- Locks a gripper jaw's slide at the sack width set by hand. Each slide has two.
- Datum: the slide plate's top face and the slide's centre line.
- The slide plate is 8 mm thick and ends 65 mm from the centre line. A guide block occupies the first 28.5 mm.
- Beside it runs a fixed aluminium beam. A T-slot in its upright side face, 8.2 mm wide at the mouth, has its middle 39 mm above the datum. It takes a nut with two M6 threads 18 mm apart.
- Load: 100 kg of sack at 1 g sideways, as the robot stops from full speed, all on one slide: about 490 N for each clamp, along the beam.
- It moves with the slide, so every gram counts.
- 600 a year, set with one key.

The clamp only has to bridge from a level plate to an upright slot, so a flat upright block will do: 6061-T6 plate, 12 mm thick, cut by laser and drilled in a jig.

Between the guide block and the plate's end there is 36.5 mm. A width of 34 mm uses that with about 1 mm to spare at each side.

Two 6.6 mm holes stand 39 mm up, on the slot's middle and 18 mm apart like the nut's threads. Drawn up to 5 kN each, the M6 screws hold 2 × 5,000 × 0.15 = 1,500 N by friction, three times the load. Slackening them frees the slide.

The load at that height tips the clamp by 490 × 0.039 = 19 N m. Two M6 threads in the foot, also 18 mm apart, take it with 1,060 N. They are 17 mm deep, as aluminium wants long threads. The top lies 11 mm above the holes' middles, which leaves 7.7 mm of metal over them, and has 8 mm corners.

The model, in FreeCAD:

```python
"""Width clamp."""

import FreeCAD as App
import Part
from FreeCAD import Vector

CLEAR = {4: 4.5, 5: 5.5, 6: 6.6, 8: 9, 10: 11, 12: 13.5, 16: 18}
JAW_GUIDE_BLOCK_H = 24  # size 15, low blocks
BEAM_H = 60
GRIP_W = 34
GRIP_T = 12
GRIP_SCREWS = 9
GRIP_H = JAW_GUIDE_BLOCK_H + BEAM_H / 4
GRIP_PAIR = (-GRIP_SCREWS, GRIP_SCREWS)
UP = Vector(0, 0, 1)
NORTH = Vector(0, 1, 0)


def drill(part, points, d, depth, way):
    return part.cut([Part.makeCylinder(d / 2, depth, Vector(*p), way) for p in points])


def make_width_clamp():
    """y points up from the slide plate's top face; x = 0 is the clamp's own middle, 47 from the slide's centre line."""
    half = GRIP_W / 2
    top = GRIP_H + 11
    part = Part.makeBox(GRIP_W, top, GRIP_T, Vector(-half, 0, 0))
    corners = [e for e in part.Edges
               if abs(e.CenterOfMass.y - top) < 1e-6 and abs(e.Length - GRIP_T) < 1e-6]
    part = part.makeFillet(8, corners)
    part = drill(part, [(x, GRIP_H, 0) for x in GRIP_PAIR], CLEAR[6], GRIP_T, UP)
    part = drill(part, [(x, 0, GRIP_T / 2) for x in GRIP_PAIR], 6, 17, NORTH)
    return part


result = make_width_clamp()
Part.show(result)
```
